- Holds an engraver's controller on the outer face of the frame's rear rail.
- Origin on the rail's outer face, level with the rail's axis, at the controller's middle; x along the rail, y up, z out from the rail.
- Rail: 20 mm high, with a slot along y = 0 that takes M5 nuts anywhere.
- Controller board: 98 x 64 mm, centred, 8 mm out from this plate on spacers. Four M3 screws on an 88 x 54 mm pattern come from the rail's side; their heads are 5.7 mm across.
- The built-up controller must go on and come off as one unit, with a hex key from behind the machine.
- Room: the bench is at y = -48, and the laser carriage passes above y = 40.
- Load: less than 0.2 kg, plus plugs pushed in by hand.
- Needed: 3,000 a year, with nothing to spend on tools.

The load is small, so 3 mm cast acrylic is enough, laser cut without tooling.

To let the finished controller be screwed on from behind, the rail's screws must lie outside the board. The board ends at x = ±49. I put the two 5.5 mm holes at x = ±54, where an M5 button head of 9.5 mm just clears the board's edge and the key goes straight in. That makes the plate 122 mm wide, with 4.25 mm of acrylic outside each hole.

The height is 64 mm, the same as the board, and stays clear of both the bench and the carriage. The four 3.6 mm holes follow the board's pattern. At y = ±27 their screw heads hang above and below the 20 mm rail, so the plate lies flat on it without recesses. The corners are rounded to 3 mm.

The part in CadQuery (millimetres):

```python
"""Mounting plate."""

import cadquery as cq

PANEL = 3
M5_CLEAR = 5.5
M3_CLEAR = 3.6
PCB_R = 3
CONTROL_H = 64
CONTROL_HOLES = (88, 54)
MOUNT_W = 122
MOUNT_PITCH = 108

# A flat plate with rounded corners
result = (
    cq.Workplane("XY")
    .box(MOUNT_W, CONTROL_H, PANEL, centered=(True, True, False))
    .edges("|Z")
    .fillet(PCB_R)
)

control_holes = (
    cq.Workplane("XY")
    .rarray(*CONTROL_HOLES, 2, 2)
    .circle(M3_CLEAR / 2)
    .extrude(PANEL)
)

rail_holes = (
    cq.Workplane("XY")
    .rarray(MOUNT_PITCH, 1, 2, 1)
    .circle(M5_CLEAR / 2)
    .extrude(PANEL)
)

result = result.cut(control_holes).cut(rail_holes)
```
